This part links the grease cylinder, the recoil spring and the idler's yoke in a track tensioner. Measure along its axis from the yoke plate's idler-side face.

- Yoke plate: 0 to 15, bore 20.3. It must be able to slide 12 toward the spring and then stop.
- Spring: 15 to 177 as fitted, 37.5 inside, 62.5 outside. It pushes with 9.7 kN, and 12.7 kN in full recoil. Its free length is 201.
- Cylinder: bore 32, mouth at 213, floor at 282. The part moves up to 28 toward the floor, then must stop on the mouth.
- Seal: O-ring 27 x 3, at 241.

A fitter must be able to draw the spring up to its fitted length and let it right down again, without a press. Mud and grease are everywhere. We need 20 a year.

One turned piece in 42CrMo4 does four jobs in line. A 20 mm neck, 27 long, guides the 15 mm plate and leaves its 12 mm of recoil before the 37 mm step stops it. That 37 mm body guides the spring with 0.25 mm of play a side. A collar, 60 across and 8 thick, takes the spring's end; its rear face at 185 meets the cylinder after 28 mm. Behind it the piston is 31.9 across, with a groove 4 wide and 27 at its floor for the O-ring.

An M12 thread in the front end draws the spring up. With 57 mm engaged when fitted, 18 are still engaged after the spring has grown by 39 to its free length. Round this thread the neck keeps 201 mm², so 9.7 kN give 48 MPa. The piston's 804 mm² turn 12.7 kN into 15.8 MPa of grease pressure.

CAD program (CadQuery, mm):

```python
"""Tension piston. z = 0 is the yoke plate's idler-side face, and z runs toward the grease cylinder. A greased bolt draws the spring up until its washer seats, and lets it down again: with the spring free, 18 of its thread are still engaged."""

import math
import cadquery as cq

RUN_PLAY = 0.1
PITCH = {3: 0.5, 4: 0.7, 5: 0.8, 6: 1, 8: 1.25, 10: 1.5, 12: 1.75, 16: 2, 30: 3.5}
YOKE_PLATE_T = 15
RECOIL = 12
DRAW_BOLT = 60
SPRING_D = 62.5
SPRING_WIRE = 12.5
SPRING_FITTED = 162


def thread_depth(m, engaged):
    return math.ceil(engaged + 2 * PITCH[m])


def tapped(m, engaged):
    """A blind tapped hole for a screw that goes in so far, with the drill's run-out and point."""
    depth, core = thread_depth(m, engaged), round(m - PITCH[m] + 0.01, 1)
    drilled = depth + math.ceil(2 * PITCH[m])
    point = drilled + core / 2 * math.tan(math.radians(20))
    return (
        cq.Workplane("XZ")
        .polyline([(0, 0), (m / 2, 0), (m / 2, depth), (core / 2, depth), (core / 2, drilled), (0, point)])
        .close()
        .revolve(360, (0, 0), (0, 1))
    )


PISTON_D, PISTON_COLLAR, COLLAR_T = 32, YOKE_PLATE_T + SPRING_FITTED, 8
PISTON_END = PISTON_COLLAR + 70
PISTON_RING = PISTON_COLLAR + 64
EDGE = 1

nose_l = YOKE_PLATE_T + RECOIL
nose = cq.Workplane("XY").circle(20 / 2).extrude(nose_l).faces("<Z").edges().chamfer(EDGE)
guide = (
    cq.Workplane("XY", origin=(0, 0, nose_l))
    .circle((SPRING_D - 2 * SPRING_WIRE - 0.5) / 2)
    .extrude(PISTON_COLLAR - nose_l)
    .faces("<Z").edges().chamfer(EDGE)
)
collar = (
    cq.Workplane("XY", origin=(0, 0, PISTON_COLLAR))
    .circle((SPRING_D - 2.5) / 2)
    .extrude(COLLAR_T)
    .faces("<Z or >Z").edges().chamfer(EDGE)
)
piston = (
    cq.Workplane("XY", origin=(0, 0, PISTON_COLLAR + COLLAR_T))
    .circle((PISTON_D - RUN_PLAY) / 2)
    .extrude(PISTON_END - PISTON_COLLAR - COLLAR_T)
    .faces(">Z").edges().chamfer(EDGE)
)
ring_groove = (
    cq.Workplane("XY", origin=(0, 0, PISTON_RING - 2))
    .circle(PISTON_D / 2)
    .circle(27 / 2)
    .extrude(4)
)

result = (
    nose.union(guide)
    .union(collar)
    .union(piston)
    .cut(tapped(12, DRAW_BOLT - 3))
    .cut(ring_groove)
)
```
